- A blue ring that joins a clear light dome to the end of a toy robot's forearm and hides the joint.
- Datum: end face of the forearm's barrel, measured toward the dome (mm).
- Forearm: barrel 31 in diameter at its end. A half-round spigot of 14.4 radius stands out 5.85 from the front half only; the back half must still come off.
- Dome: a flange 28.1 in diameter, from 6.45 to 7.9, then a body 26.7 across. Its widest plane is at 9.35, and light leaves from there forward.
- A trim block on the front of the forearm overlaps the ring, with its seat at 16.04 radius.
- The dome mustn't come loose in a child's hands.
- The factory has no paint shop.
- 100,000 a year.

With no paint shop, a blue ring has to be a blue moulding, here in ABS, which cements well to the forearm.

The ring slides over the spigot with 0.1 to 0.2 mm of room for cement, helped by a small lead-in. It is fixed only to the front half's spigot, so the back half stays free to come off.

At the far end a lip turns inward to 13.5 mm radius. The dome goes in from behind, and its wider flange rests on the lip with 0.04 mm for cement. A pull on the dome therefore presses the flange against 1.5 mm of plastic, and doesn't rely on the dome's own bond. The ring's bond to the spigot must still hold.

The ring ends at 9.45 mm, level with the dome's widest plane, so it shades almost none of the light. Its outside is 32 mm across, 0.5 mm proud of the barrel all round, and fits the trim block's seat. The wall is about 1.4 mm, with slight draft so that it leaves the mould along its axis.

The part in CadQuery (millimetres):

```python
"""Dome collar, drawn in place on the forearm's axis: the barrel's end face is at z = -36.65, and the dome lies toward -z."""

import cadquery as cq

WALL = 1.5
BALL_Z = -2  # where the forearm grips the ball of the upper arm
BARREL = [(14.8, BALL_Z + 0.8), (17.3, -19), (15.5, -36.6)]
COLLAR_R, COLLAR_Z = 16, (BARREL[-1][1], -46.1)
SNOUT_R = 14.4
DOME_R = 13.2

top, end = COLLAR_Z
collar = (
    cq.Workplane("XZ")
    .polyline([
        (SNOUT_R + 0.5, top - 0.1), (COLLAR_R, top - 0.1), (COLLAR_R - 0.12, end + 0.5), (COLLAR_R - 0.6, end),
        (DOME_R + 0.3, end), (DOME_R + 0.3, end + WALL), (SNOUT_R + 0.1, end + WALL), (SNOUT_R + 0.18, top - 0.5),
    ])
    .close()
    .revolve(360, (0, 0, 0), (0, 1, 0))
)

result = collar
```
